Needed: the part that holds a valve's bonnet down on its body.

- The bonnet has a shoulder 55 mm across, 15.5 mm above the body's top face. A 42 mm barrel rises from it.
- Four M12 × 45 bolts stand on a 51 mm square round the barrel. The body's holes are tapped 17.2 mm deep, and each bolt should have at least 12 mm of thread in them.
- Each bolt pulls with 7.5 kN. The part must not yield, or the gasket loses its load.
- The actuator's yoke starts 44.5 mm above the body's top face. The bolt heads are 7.5 mm high and must stay below it.
- Damp plant rooms and washdown; no contact with the fluid.
- 3,000 a year.

Four bolts outside a round shoulder try to roll the part like a dished ring, so thickness matters most. The load bears at a radius of about 24.2 mm. Cut the ring in half from front to back: each half has two bolts, 25.5 mm from the cut, and the shoulder's push, centred 2 × 24.2 / π = 15.4 mm from it. That gives 15,000 N × 10.1 mm / 2 = 76,000 N mm, or 76 N m, at each of the two cut sections.

The narrowest section, front and back, is 11.6 mm wide. At 15 mm thick it sees about 175 MPa, under the 205 MPa yield of 304; at 12 mm it would see about 270 MPa, well over it. With 15 mm, the bolts also reach 14.5 mm into the body.

I investment cast it in 304, which needs no coating, and machine the bearing faces. Casting gives the shape without waste: four 13 mm radius lobes round the bolts, 77 mm overall, drawn in to 66 mm at front and back with 18 mm blends.

The centre hole is 42.8 mm and the bolt holes 14.5 mm. That play lets the part settle on the shoulder without pushing the bonnet sideways.

CAD program (FreeCAD, mm):

```python
"""Bonnet flange. z = 0 is its underside, on the bonnet's shoulder, 15.5 mm above the body's top face."""

import math

import FreeCAD as App
import Part
from FreeCAD import Vector

BOLT_PITCH = 51
FLANGE_T = 15
LOBE_R = 13
FLANGE_WAIST = 66
FLANGE_HOLE = 14.5
BONNET_D = 42


def flange_outline():
    bolt, side, waist = BOLT_PITCH / 2, BOLT_PITCH / 2 + LOBE_R, FLANGE_WAIST / 2
    # where the lobes meet the waist flats
    neck = bolt - math.sqrt(LOBE_R**2 - (waist - bolt) ** 2)
    curves = [
        Part.LineSegment(Vector(side, -bolt, 0), Vector(side, bolt, 0)),
        Part.Arc(Vector(side, bolt, 0), Vector(bolt, side, 0), Vector(neck, waist, 0)),
        Part.LineSegment(Vector(neck, waist, 0), Vector(-neck, waist, 0)),
        Part.Arc(Vector(-neck, waist, 0), Vector(-bolt, side, 0), Vector(-side, bolt, 0)),
        Part.LineSegment(Vector(-side, bolt, 0), Vector(-side, -bolt, 0)),
        Part.Arc(Vector(-side, -bolt, 0), Vector(-bolt, -side, 0), Vector(-neck, -waist, 0)),
        Part.LineSegment(Vector(-neck, -waist, 0), Vector(neck, -waist, 0)),
        Part.Arc(Vector(neck, -waist, 0), Vector(bolt, -side, 0), Vector(side, -bolt, 0)),
    ]
    return Part.Face(Part.Wire([c.toShape() for c in curves]))


flange = flange_outline().extrude(Vector(0, 0, FLANGE_T))
neck_edges = [
    e
    for e in flange.Edges
    if abs(e.CenterOfMass.z - FLANGE_T / 2) < 0.01
    and abs(abs(e.CenterOfMass.y) - FLANGE_WAIST / 2) < 0.01
]
flange = flange.makeFillet(18, neck_edges)

holes = [Part.makeCylinder((BONNET_D + 0.8) / 2, FLANGE_T + 2, Vector(0, 0, -1))]
for x in (-BOLT_PITCH / 2, BOLT_PITCH / 2):
    for y in (-BOLT_PITCH / 2, BOLT_PITCH / 2):
        holes.append(Part.makeCylinder(FLANGE_HOLE / 2, FLANGE_T + 2, Vector(x, y, -1)))
flange = flange.cut(holes)

result = flange
Part.show(result)
```
